The floor closes a tracked robot's hull from below and carries its drives and batteries; 50 are needed a year. The hull measures 280 × 562 mm outside, with walls 10 mm thick. From the floor's centre, x right and y forward, the walls have M4 threads at x ±135, y 0, ±90, ±170, ±255, and at x ±55, y ±276. Two motor brackets have M5 threads at x 71, y 30.7, 66.7, 102.7, and at the same points turned by 180°. A 10 mm battery cradle comes down with M4 × 14 screws at x ±73, y 135 and 255, and two electrical boxes with M3 × 8 screws through 3 mm ears at x ±8 and ±56, y 0. The motors hang 5 mm above the floor. The robot may come down on a stone with 780 N, and slides over kerbs in mud.

The underside must slide over kerbs, so nothing may stand out of it. I use flat 6061-T6 plate, 5 mm thick, laser-cut to the hull's outline.

With 780 N at the middle of the 260 mm span, the plate bends about 1.1 mm even if its edges are free to tilt. The motors are 5 mm away.

The wall and bracket screws come from below and are countersunk. The M5 heads sink 2.85 mm and leave 2.15 mm of plate under them. The cradle and the boxes screw into threads in the plate itself, so they need no nuts underneath. Their screws reach 4 and 5 mm into it and end inside or flush.

Every hole is round and square to the plate, so drilling, countersinking and tapping finish it. Powder coating protects it against mud.

CAD program (FreeCAD, mm):

```python
"""Floor."""

import FreeCAD as App
import Part
from FreeCAD import Vector

SIDES = (1, -1)
CLEAR = {2: 2.4, 2.5: 2.9, 3: 3.4, 4: 4.5, 5: 5.5, 6: 6.6, 8: 9}
SINK_D = 2.24
CHAIN_P = 9.525
SPROCKET_N = 15
AXLE_LINKS, MOTOR_LINKS = 62, 48
AXLE_PITCH = (AXLE_LINKS - SPROCKET_N) / 2 * CHAIN_P
HULL_W = 280
HULL_L = 562
FLOOR_T = 5
WALL = 10
WALL_X, WALL_Y = (HULL_W - WALL) / 2, (HULL_L - WALL) / 2
SIDE_SCREWS_Y = (-255, -170, -90, 0, 90, 170, 255)
END_SCREWS_X = (-55, 55)
RIM_SCREWS = [(s * WALL_X, y) for s in SIDES for y in SIDE_SCREWS_Y] + [(x, s * WALL_Y) for s in SIDES for x in END_SCREWS_X]
DRIVE_X = 66
DRIVE_Y = AXLE_PITCH - (MOTOR_LINKS - SPROCKET_N) / 2 * CHAIN_P
BRACKET_T, BRACKET_FEET = 10, (-36, 0, 36)
CRADLE_SCREWS = [(s * 73, y) for s in SIDES for y in (135, 255)]
FLOOR_UNITS = {"Contactor": ((40, 36, 48), (32, 0), 48), "Negative bus": ((40, 20, 22), (-32, 0), 48)}


def drilled(shape, points, d, depth):
    return shape.cut([Part.makeCylinder(d / 2, depth, Vector(x, y, 0)) for x, y in points])


def sunk(shape, points, d, mouth):
    return shape.cut([Part.makeCone(mouth / 2, d / 2, (mouth - d) / 2, Vector(x, y, 0)) for x, y in points])


def countersunk(shape, points, m, depth):
    shape = drilled(shape, points, CLEAR[m], depth)
    return sunk(shape, points, CLEAR[m], SINK_D * m)


def unit_screws(units):
    return [(x + s * span / 2, y) for _, (x, y), span in units.values() for s in SIDES]


def bracket_screws():
    return [(s * (DRIVE_X + BRACKET_T / 2), s * DRIVE_Y + y) for s in SIDES for y in BRACKET_FEET]


floor = Part.makeBox(HULL_W, HULL_L, FLOOR_T, Vector(-HULL_W / 2, -HULL_L / 2, 0))
floor = countersunk(floor, RIM_SCREWS, 4, FLOOR_T)
floor = countersunk(floor, bracket_screws(), 5, FLOOR_T)
floor = drilled(floor, CRADLE_SCREWS, 4, FLOOR_T)
floor = drilled(floor, unit_screws(FLOOR_UNITS), 3, FLOOR_T)

result = floor
Part.show(result)
```
